This part keeps a free-turning disc from sliding off its sleeve at the back of a robot arm's servo, and lets a cable out along the joint's axis. Heights are from the case's back face. The sleeve is 11.3 mm outside and 9.6 mm inside and ends at +0.9 mm. The 9.6 mm bore continues through the case to a ledge at −3.9 mm, behind which there is a space 14 mm across down to −8 mm. The disc has an 11.5 mm bore and a recess 12.8 mm wide, from +0.7 mm up to its face at +2.0 mm. A bracket covers that face, so nothing may stand above it. Three wires of 1.3 mm are already threaded, with their plug fitted, when this part goes on. It sees no steady load, must come out again for repair, and is needed 6,000 times a year.

It has to go in by hand and come out again, so it is a snap-in clip, moulded in acetal for its spring. The head, 12.5 mm across and 0.8 mm thick, rests on the sleeve's end. It overlaps the disc's bore by 0.5 mm all round and stays 0.3 mm below the disc's face.

The stem is 9.4 mm outside with a 7.7 mm bore for the wires. Because the plug is already on, a slot 1.5 mm wide runs down one side, and the cap slips sideways over the wires one by one.

Slits free two arms, each 3.2 mm wide, with barbs 10.4 mm across that catch 0.4 mm behind the ledge on each side. Taken as a flat strip, an arm bends by 1.5 × 0.85 × 0.4 / 5.1² = 2 % on the way in. The slits run up almost to the head to give that length. The barbs' holding shoulders slope at 45°, so the cap lets go when it is prised.

The part in CadQuery (millimetres):

```python
"""Idler cap. z runs outward from the middle of the servo, and the case's back face is at z = 17."""

import cadquery as cq

HORN_FACE = 19
RUNNING_PLAY = 0.2
SLEEVE_BORE = 9.6
IDLER_RECESS = 1.3
CAP_HEAD_D, CAP_HEAD_T, CAP_D, CAP_BORE, CAP_SEAT = 12.5, 0.8, SLEEVE_BORE - RUNNING_PLAY, 7.7, HORN_FACE - IDLER_RECESS + RUNNING_PLAY
LEDGE, BARB_D, BARB_L, CAP_ARM_W, CAP_SLIT, CAP_SLIT_TOP, CAP_SLOT = 13.1, 10.4, 1.3, 3.2, 1, CAP_SEAT - 0.1, 1.5


def cap_slot():
    """The plug passes the sleeve but not the cap, so the cap slips sideways over the wires"""
    return cq.Workplane("XY").box(CAP_SLOT, CAP_HEAD_D, 4 * CAP_SEAT).translate((0, CAP_HEAD_D / 2, 0))


crest, end = LEDGE - (BARB_D - SLEEVE_BORE) / 2, LEDGE - BARB_L
cap = (
    cq.Workplane("XZ")
    .polyline([(CAP_BORE / 2, end), (CAP_D / 2, end), (CAP_D / 2, CAP_SEAT), (CAP_HEAD_D / 2, CAP_SEAT), (CAP_HEAD_D / 2, CAP_SEAT + CAP_HEAD_T),
               (CAP_BORE / 2 + 0.4, CAP_SEAT + CAP_HEAD_T), (CAP_BORE / 2, CAP_SEAT + CAP_HEAD_T - 0.4)])
    .close()
    .revolve(360, (0, 0), (0, 1))
)
# Two barbed arms catch behind the ledge in the servo's back; their 45 degree shoulders let go when the cap is prised out
arms = (
    cq.Workplane("XZ")
    .polyline([(CAP_BORE / 2, end), (CAP_D / 2, end), (BARB_D / 2, crest), (SLEEVE_BORE / 2, LEDGE), (CAP_BORE / 2, LEDGE)])
    .close()
    .revolve(360, (0, 0), (0, 1))
    .intersect(cq.Workplane("XY").box(BARB_D, CAP_ARM_W, 2 * LEDGE))
)
slits = cq.Workplane("XY").rarray(1, CAP_ARM_W + CAP_SLIT, 1, 2).box(CAP_HEAD_D, CAP_SLIT, 2 * CAP_SLIT_TOP)

result = cap.union(arms).cut(slits).cut(cap_slot())
```
